Carries the fan and connectors behind a window in an instrument's rear panel; a steel frame backs it.

- Datum: window's lower left corner, seen from inside; x right, z up.
- Window corners: (0, 0), (104, 0), (104, 34), (121, 50), (121, 140), (92, 252), (0, 252).
- M4 screws into the frame: (13, 6), (92, 6), (117, 62), (12, 247), (83, 247), (-12.5, 122).
- 80 mm fan at (54, 195): holes on a 71.5 square, bore 76.4, hub 35.
- Mains inlet at (86.5, 85): body 27.6 x 61.6 upright, M3 screws 40 apart across.
- 9-pin D socket, upright, at (11.5, 80): screws 25 apart.
- Two insulated coaxial sockets held by the frame, flanges 15 across, at (51, 79) and (51, 121); they must not touch the plate.
- M5 earth stud at (9, 32), needing bare metal.
- 400 a year.

The earth stud needs bare metal and the plate is in view, so it is 2 mm stainless 304, passivated and unpainted. Painted steel would need masking round the stud. Every feature is a cut-out in a flat sheet, which one laser program makes without any bend.

The outline overlaps the window by about 7 mm on most sides and by 20 mm on the left, where the sixth screw sits outside the window.

The fan guard is cut into the plate itself: 35 upright slots of 22 x 3.2 mm in three rows. They open about 24 cm², of which about 17 cm² lies over the 36 cm² ring between the fan's hub and bore. The webs between slots are 2.7 mm, more than the sheet's thickness.

The inlet's cut-out is 28 x 62 mm, 0.2 mm clear each side. The coaxial holes are 17 mm, leaving 1 mm round each flange so that the sockets stay insulated from the plate.

The part in build123d (millimetres):

```python
"""Connector plate, in the instrument's coordinates: the brief's datum lies at x = 70, z = 75, and y points out of the back."""

from build123d import *

T = 1.2
TB = 2
CLEAR = {3: 3.4, 4: 4.5, 5: 5.5}
BACK = 400
REAR = BACK - T
PLATE_OUTLINE = [(50, 68), (198, 68), (198, 216), (168, 333), (50, 333)]
FAN, FAN_HOLES, INLET, DSUB, EARTH = (124, 270), 71.5, (156.5, 160), (81.5, 155), (79, 107)
COAX = [(121, 196), (121, 154)]
Y = Vector(0, 1, 0)
Z = Vector(0, 0, 1)


def at(x, y, z, way=Z):
    return Plane((x, y, z), z_dir=way).location


def behind(y, points, way=Y):
    return [at(x, y, z, way) for x, z in points]


def square(dx, dy, about=(0, 0)):
    return [(about[0] + i * dx / 2, about[1] + j * dy / 2) for i in (-1, 1) for j in (-1, 1)]


PLATE_IN = REAR - TB
FAN_AT, INLET_AT, DSUB_AT = (Pos(p[0], y, p[1]) * Rot(a, 0, 0) for p, y, a in ((FAN, PLATE_IN, 90), (INLET, REAR, -90), (DSUB, PLATE_IN, -90)))
COAX_AT = [Plane((x, PLATE_IN, z), Z, Y).location for x, z in COAX]
FRAME_BOLTS = [(100, 40), (57.5, 197)]
PLATE_BOLTS = [(153, 322), (82, 322), (187, 137), (162, 81), (83, 81)]
FAN_SCREWS = behind(REAR, square(FAN_HOLES, FAN_HOLES, FAN))
INLET_SCREWS = [INLET_AT * Pos(x, 0, 3) for x in (-20, 20)]


def drill(places, d, depth=10):
    with Locations(*places):
        Hole(d / 2, depth)


with BuildPart() as plate:
    with BuildSketch(Plane.XZ.offset(-REAR)):
        Polygon(*PLATE_OUTLINE, align=None)
        fillet(vertices(), 2)
        for row, count in ((-1, 11), (0, 13), (1, 11)):
            with Locations((FAN[0], FAN[1] + 25 * row)), GridLocations(5.9, 1, count, 1):
                SlotOverall(22, 3.2, rotation=90, mode=Mode.SUBTRACT)
        with Locations(INLET):
            RectangleRounded(28, 62, 2, mode=Mode.SUBTRACT)
        with Locations(DSUB):
            RectangleRounded(11.4, 20.5, 3, mode=Mode.SUBTRACT)  # D-subminiature, 9 pins, mounted from behind
            SlotCenterToCenter(25, 3.2, rotation=90, mode=Mode.SUBTRACT)
    extrude(amount=TB)
    drill(behind(REAR, PLATE_BOLTS + FRAME_BOLTS[1:]) + FAN_SCREWS, CLEAR[4])
    drill(INLET_SCREWS, CLEAR[3])
    drill(COAX_AT, 17)
    drill(behind(REAR, [EARTH]), CLEAR[5])

result = plate.part
```
